This conductor leads current from a motor breaker's supply terminal to a fixed contact. Distances run outward from the pole's centre, heights up from the arc chamber's floor.

- 20 A continuous; faults of 50 kA.
- It carries a contact tip, 4 x 4 mm, centred at 9.3 mm with its back at height 14.3 mm.
- The arc must be driven outward over a plate stack, which begins at 13.6 mm and is 13.3 mm high. Above it there is room 7.5 mm wide, as far as a wall at 26.5 mm.
- A moving guide fills the first 3.5 mm.
- The way out is a ceiling slot 8.3 mm wide, at heights 20.5 to 22 mm.
- A housing slot at 33.3 mm, 9.5 x 1.11 mm and open from height 23.5 to 26 mm, must hold the part and set its height.
- Terminal: M4 screw at 38.5 mm, wires bearing at height 32 mm, 2.5 Nm. Housing keys stand 7.6 mm apart from 41 mm outward.
- 900,000 a year.

Contact, arc horn and terminal can be one strip, which saves two joints. It is copper ETP, 1.2 mm thick, bent in a progressive die and then silver plated for the terminal.

The strip folds back on itself above the contact, with the two runs 6.2 mm apart between centres. So the current in the lower run flows outward, opposite to that in the moving contact below, and these two push the arc outward. The upper run's current pushes it inward, but more weakly, as it is farther away. The fold stays 1 mm clear of the moving guide. The runs are 8 mm wide, so 20 A makes 20 / 9.6 = 2.1 A/mm².

Beyond the tip the strip continues as a horn, 7 mm wide. It ends 0.8 mm before the wall and leads the arc over the plates.

On the riser the strip widens to 9.5 mm. The shoulders rest on the slot's floor and set the contact's height, and barbs of 0.15 mm bite into its ends. At the terminal, two corner notches fit the housing's keys, so tightening the screw can't twist the strip. Bends have an inner radius of one thickness.

The part in FreeCAD (millimetres):

```python
"""Line rail. Y runs outward from the pole's centre; Z = 0 lies 6.5 mm below the arc chamber's floor."""

import math

import FreeCAD as App
import Part
from FreeCAD import Vector

BARB = 0.15
END = 45
DECK = 27
SHOULDER = 60
BAR_T, BAR_HALF, EAR_HALF, BEND_R, HORN_HALF, HORN_END = 1.2, 4, 4.75, 1.2, 3.5, 25.7
TIP_T = 0.8
BRIDGE_Z = 14
CONTACT_GAP = 4
FIXED_Z = BRIDGE_Z + BAR_T + 2 * TIP_T + CONTACT_GAP
GUIDE_HALF = 3.5
LINE_RISER = 33.3
EAR_Z = 30
SCREW_Y = 38.5
STRAP_Z = 38.5
STRAP_END = 42.3
KEY_X = 3.8
OUTER_KEY = (41, 43.6)
CHUTE_Y = 13.6


def block(x0, x1, y0, y1, z0, z1):
    """A pair of rectangular pockets, one on each side."""
    return [Part.makeBox(x1 - x0, y1 - y0, z1 - z0, Vector(x, y0, z0)) for x in (x0, -x1)]


def along_y(points, y0, y1):
    """A profile of (x, z) points, extruded from y0 to y1, on both sides."""
    solids = []
    for side in (1, -1):
        corners = [Vector(side * x, y0, z) for x, z in points]
        face = Part.Face(Part.makePolygon(corners + corners[:1]))
        solids.append(face.extrude(Vector(0, y1 - y0, 0)))
    return solids


def bent_line(path, r, d):
    """The edges of a path with right-angled bends of radius r, shifted by d to its left."""
    axis = Vector(1, 0, 0)
    diagonal = math.sqrt(0.5)
    edges = []
    u = (path[1] - path[0]).normalize()
    start = path[0] + axis.cross(u) * d
    for corner, after in zip(path[1:], path[2:]):
        v = (after - corner).normalize()
        left_u, left_v = axis.cross(u), axis.cross(v)
        a = corner - u * r + left_u * d
        middle = corner + (v - u) * (r * (1 - diagonal)) + (left_u + left_v) * (d * diagonal)
        b = corner + v * r + left_v * d
        edges += [Part.LineSegment(start, a).toShape(), Part.Arc(a, middle, b).toShape()]
        start, u = b, v
    edges.append(Part.LineSegment(start, path[-1] + axis.cross(u) * d).toShape())
    return edges


def strip(path, t, half):
    """Sheet metal bent along a centre line of (y, z) points."""
    points = [Vector(-half, y, z) for y, z in path]
    left = bent_line(points, BEND_R + t / 2, t / 2)
    right = bent_line(points, BEND_R + t / 2, -t / 2)
    first = Part.makeLine(right[0].Vertexes[0].Point, left[0].Vertexes[0].Point)
    last = Part.makeLine(left[-1].Vertexes[-1].Point, right[-1].Vertexes[-1].Point)
    face = Part.Face(Part.Wire(left + [last] + right[::-1] + [first]))
    return face.extrude(Vector(2 * half, 0, 0))


def rail(riser, *end):
    """A fixed contact, folded back so that its current drives the arc out along its horn. Two barbed ears hold it in the housing."""
    low, high, wide = FIXED_Z + BAR_T / 2, DECK + BAR_T / 2, EAR_HALF + 1
    bar = strip([(HORN_END, low), (GUIDE_HALF + 1.6, low), (GUIDE_HALF + 1.6, high), (riser, high), *end], BAR_T, wide)
    ear = [(EAR_HALF + x, EAR_Z + z) for x, z in ((0, 0), (BARB, 1), (0, 1), (BARB, 2), (0, 2))]
    sides = along_y([(wide, 0), (BAR_HALF, 0), (BAR_HALF, EAR_Z), *ear, (EAR_HALF, SHOULDER), (wide, SHOULDER)], 0, END)
    horn = block(HORN_HALF, wide, CHUTE_Y - 1.6, END, FIXED_Z, FIXED_Z + BAR_T)
    return bar.cut(sides).cut(horn)


def terminal(bar, *keys):
    """The screw's hole, and notches for the housing's keys."""
    cuts = [Part.makeCylinder(4.3 / 2, BAR_T, Vector(0, SCREW_Y, STRAP_Z - BAR_T))]
    for y0, y1 in keys:
        cuts += block(KEY_X, EAR_HALF, y0, y1, STRAP_Z - BAR_T, STRAP_Z)
    return bar.cut(cuts)


z = STRAP_Z - BAR_T / 2
p = rail(LINE_RISER, (LINE_RISER, z), (STRAP_END, z))
p = terminal(p, OUTER_KEY)

result = p.removeSplitter()
Part.show(result)
```
